- Left wall of a wardrobe drawer that carries 15 kg.
- Datum: the drawer front's rear face and the box's underside.
- From the front stand a bolt for a standard 15 mm cam, 88 up, with the cam's centre 34 back, and an 8 mm dowel, 40 up and 19 long.
- The back board lies between the sides, 16 thick, with its rear face at 400. It has screw holes 35 and 95 up.
- The bottom is a 4 mm sheet, its underside 9.75 up, reaching 5.5 into the side.
- A runner profile, 400 long, lies under the outer lower edge. Its holes are 40, 200 and 350 back, 5.75 in from the outer face, for 3 x 16 screws.
- A board hangs 152 above the underside; the box must rise 25 to go in.
- Load: about 90 N down, 100 N forward pull.
- 9,000 a year, indoors, mostly unseen.

Height comes first: 152 less the 25 mm lift leaves 127, so the side is 120 high. It is 400 long, like the runner, and 16 thick. Pine is sawn to size and left bare, as it is hardly seen.

The cam sits in a 15 mm bore, 12.5 deep from the outer face, so 3.5 mm of wood hides it from inside the drawer. An 8 mm hole, 30 deep from the front end, lets the bolt reach it. The dowel has a hole 20 deep and takes the shear.

The bottom's groove is 4.5 wide and 6 deep. It runs the full length, so one pass of a disc cuts it, and 9.75 mm of wood remains below to carry the load. The runner's 2 mm pilots, 15 deep, pass beside the groove with over 3 mm between. Two countersunk holes at the rear take 3.5 mm screws into the back board. The upper edges are chamfered by 1 mm for the hands.

CAD program (CadQuery, mm):

```python
"""Left drawer side."""

import cadquery as cq

BREAK = 1
CAM_D = 15
CAM_IN = 34
BOLT_HOLE = 8
DOWEL_D = 8
EDGE_HOLE = 20
PILOT = {3: 2, 3.5: 2.3, 4: 2.6}  # by screw size
FITTING_PILOT = 15
BOX_L = 400
BOX_H = 120
BOX_T = 16
BOTTOM_Z = 12
DADO_W = 4.5
DADO_DEEP = 6
BOX_DOWEL_Z, BOX_CAM_Z, BOX_SCREW_Z = 40, 88, (35, 95)
SLIDE_HOLES, SLIDE_HOLE_IN = (40, 200, 350), 6
BOX_PLAY = 0.5  # the box is this much narrower than the room between its runners, half on each side; they allow 0 to 1

# Workplanes on the faces, with z pointing out of them
outer_face = cq.Workplane("ZY", origin=(-BOX_T / 2, 0, 0))  # local (z, y)
front_end = cq.Workplane("XZ")  # local (x, z)
underside = cq.Workplane("YX")  # local (y, x)

side = (
    cq.Workplane("XY")
    .box(BOX_T, BOX_L, BOX_H, centered=(True, False, False))
    .edges("|Y and >Z")
    .chamfer(BREAK)
)

dado = cq.Workplane("XY").box(2 * DADO_DEEP, BOX_L, DADO_W).translate((BOX_T / 2, BOX_L / 2, BOTTOM_Z))
side = side.cut(dado)

slide_x = SLIDE_HOLE_IN - (BOX_PLAY + BOX_T) / 2

side = (
    side.copyWorkplane(outer_face)
    .pushPoints([(BOX_CAM_Z, CAM_IN)])
    .hole(CAM_D, BOX_T / 2 + 4.5)
    .copyWorkplane(front_end)
    .pushPoints([(0, BOX_CAM_Z)])
    .hole(BOLT_HOLE, CAM_IN - 4)
    .copyWorkplane(front_end)
    .pushPoints([(0, BOX_DOWEL_Z)])
    .hole(DOWEL_D, EDGE_HOLE)
    .copyWorkplane(underside)
    .pushPoints([(y, slide_x) for y in SLIDE_HOLES])
    .hole(PILOT[3], FITTING_PILOT)
    .copyWorkplane(outer_face)
    .pushPoints([(z, BOX_L - BOX_T / 2) for z in BOX_SCREW_Z])
    .cskHole(3.5 + 0.5, 2 * 3.5, 90, BOX_T)
)

result = side
```
